A vessel's cover hangs from a lifting head on a vertical steel tube. When the head comes down, the cover lands on its vessel and the tube must slide up freely. Design the guide for this tube.

Zero is the top of the head's 10 mm plate, which has an M14 × 1 thread right through. A sheet pan below it has a 15 mm hole, and its underside is at −12. The tube's upper part is 8 mm across and ends in an M8 thread, which passes through the guide on assembly. A nut on it, 13 across, hangs on the guide's top at 23. Lower down, the tube steps out to 10 mm. That step starts at −40 and should meet the guide after a rise of 28.

Tube and cover weigh 3 N, but the vessel pushes up 51 mm beside the tube's axis, under the middle of the cover, which is 124 across, and it mustn't jam. No grease above the vessels. 1,200 a year.

The off-centre push is what could go wrong. A tube pushed up 51 mm beside its axis jams when friction exceeds half the guide's length over that distance. From the nut's seat at 23 down to the pan's underside at −12 the guide is 35 long, and 35 / (2 × 51) = 0.34. Dry acetal on steel has about 0.2, so it would slide without grease once the cover lies flat. A first touch at the cover's far edge, 113 from the axis, is another matter: 35 / (2 × 113) = 0.15 is less than 0.2, so an acetal guide of this length jams there until the cover is forced flat. One 50 long gives only 50 / (2 × 113) = 0.22, and lifts the nut's seat from 23 to 38. So the guide is made of unfilled PTFE, which has about 0.1 or less on dry steel. That is below 0.15, so it slides at the first touch too, with the nut's seat at 23. The first touch must still be tested, on the first guides made.

The guide is turned from PTFE bar, with thread and bore cut in one chucking so that they are in line. PTFE creeps when it is clamped, so the guide is screwed down only by hand. Its thread is cut to size: one cut 0.1 over size would grip in the plate, but the plate would press the bore in by about as much, and the tube would lose its play. The tube slides without turning the guide, so it needs no such grip. The bore is drilled to 8.1, which lets the M8 end through and leaves 0.1 of play.

The relief of the M14 × 1 thread leaves a wall of 2.2 mm round the bore. Above the plate the body is 20 across, so its shoulder seats on the plate and its top carries the whole nut. The lower end, at −12, is the stop for the tube's step.

CAD program (CadQuery, mm):

```python
"""Tube guide."""

import cadquery as cq

PLATE_T = 10
PAN_Z = 645
SHELL_T = 2
HEAD_Z = PAN_Z + SHELL_T
HEAD_TOP = HEAD_Z + PLATE_T
TUBE_GUIDE_TOP = 680
TUBE_GUIDE_D = 20
TUBE_GUIDE_THREAD = 14  # cut to size, as a tight thread would close the bore on the tube
TUBE_GUIDE_BORE = 8.1  # drilled; the stem's M8 end passes through it

pitch = 1
relief = 2 * pitch
top, low = TUBE_GUIDE_TOP - HEAD_TOP, PAN_Z - HEAD_TOP

# head
guide = cq.Workplane("XY").circle(TUBE_GUIDE_D / 2).extrude(top).faces(">Z").edges().chamfer(0.5)

# male thread, with relief and chamfer
guide = (
    guide.faces("<Z").workplane()
    .circle((TUBE_GUIDE_THREAD - 1.5 * pitch) / 2).extrude(relief)
    .faces("<Z").workplane()
    .circle(TUBE_GUIDE_THREAD / 2).extrude(-low - relief)
    .faces("<Z").edges().chamfer(0.7 * pitch)
)

# bore, chamfered at both ends
guide = (
    guide.faces("<Z").workplane().hole(TUBE_GUIDE_BORE)
    .faces("<Z or >Z").edges(cq.selectors.RadiusNthSelector(0)).chamfer(0.3)
)

result = guide
```
